A posable toy's shoulders and hips are hard 8 mm balls, each pressed into a metal seat. This piece supplies the pressure and the friction.

- It sits behind the ball, in a pocket of 5.2 mm radius about the ball's centre. The pocket reaches about 1.2 mm past the centre toward the limb.
- The pocket is split by a seam through the ball's centre, along the limb's axis. The two halves close from either side and must not pinch the piece.
- In each half a 2.4 mm stud stands in the pocket's side, along the seam's normal and centred 1.2 mm behind the ball's centre; the piece must not turn.
- It must stay on the ball by itself while the limb is laid in.
- The worst pose asks 30 N mm; aim at about 90, still easy for a child's hand.
- Tolerances of 0.05 mm must not make the joint loose or stiff.
- Needed: 400,000 a year.

The friction must survive small errors, so the piece is soft: TPE of about 50 Shore A. Its inside radius is 3.75 against the ball's 4, a squeeze of 0.25 in a wall of 1.45, or 17%. An error of 0.05 then changes the squeeze by a fifth. The 90 N mm is an estimate to be tested.

It is a cup with four fingers that reach 1.1 mm past the ball's centre, where the opening is about 7.2 mm. They clip over the ball and hold on. The gaps between them, 3 mm wide, take the studs and give the rubber room to bulge; rubber shut in all round would hardly compress.

Two crossed grooves, 1.6 wide and 0.5 deep, keep the back clear of the seam whichever way it is clipped on. It is injection moulded, parted at the fingertips, and the fingers spring off the core.

CAD program (build123d, mm):

```python
"""Ball liner."""

import math
from functools import cache
from build123d import *

mould_draft = 1
ball_d = 8
liner_t, liner_squeeze = 1.2, 0.25  # 50 Shore A, squeezed 17%; a liner fills 70% of the room round its ball
finger_reach, finger_gap, finger_root = 0.14, 0.375, 0.375  # past the centre, apart, and behind the centre, in ball diameters
seam_groove_w, seam_groove_depth = 1.6, 0.5  # keeps a liner's back clear of the torso's seam


def tan(angle):
    return math.tan(math.radians(angle))


def bar(plane, w, h, length, taper=mould_draft, r=0.0):
    """A rib, pad or pocket, w by h on the plane, that narrows on its way; a negative length runs behind the plane."""
    with BuildPart() as part:
        for along, less in ((0, 0), (length, abs(length) * tan(taper))):
            with BuildSketch(plane.offset(along)):
                RectangleRounded(w - 2 * less, h - 2 * less, r - less) if r else Rectangle(w - 2 * less, h - 2 * less)
        loft(ruled=True)
    return part.part


def globe(r):
    """A ball with its poles on X and its seam at the bottom."""
    return Solid.make_sphere(r, Plane((0, 0, 0), x_dir=(0, 0, -1), z_dir=(1, 0, 0)))


def liner_form(ball, grow=0.0):
    """The outside of a liner, or grown its pocket: a thimble over a ball at the origin, with its back toward +Z."""
    outer, rim = ball / 2 + liner_t, -finger_reach * ball - 4 * grow
    with BuildPart() as form:
        with BuildSketch(Plane.XZ):
            with BuildLine():
                RadiusArc((0, outer), (outer, 0), outer)
                Polyline((outer, 0), (outer + 0.02, rim + 2 * grow), (0, rim), (0, outer))
            make_face()
        revolve(axis=Axis.Z)
    return form.part


def liner(ball):
    """Four fingers that clip over the ball's equator, so that it is laid in with its ball; the rubber bulges into the gaps between them."""
    with BuildPart() as part:
        add(liner_form(ball))
        Sphere(ball / 2 - liner_squeeze, mode=Mode.SUBTRACT)
        for w, h in ((finger_gap * ball, 2 * ball), (2 * ball, finger_gap * ball)):
            add(bar(Plane.XY.offset(finger_root * ball), w, h, -ball, -mould_draft), mode=Mode.SUBTRACT)
    return part.part


@cache
def make_ball_liner():
    with BuildPart() as part:
        add(liner(ball_d))
        with BuildPart(mode=Mode.SUBTRACT):
            Box(seam_groove_w, 2 * ball_d, 2 * ball_d)
            Box(2 * ball_d, seam_groove_w, 2 * ball_d)
            add(globe(ball_d / 2 + liner_t - seam_groove_depth), mode=Mode.SUBTRACT)
    return part.part


result = make_ball_liner()
```
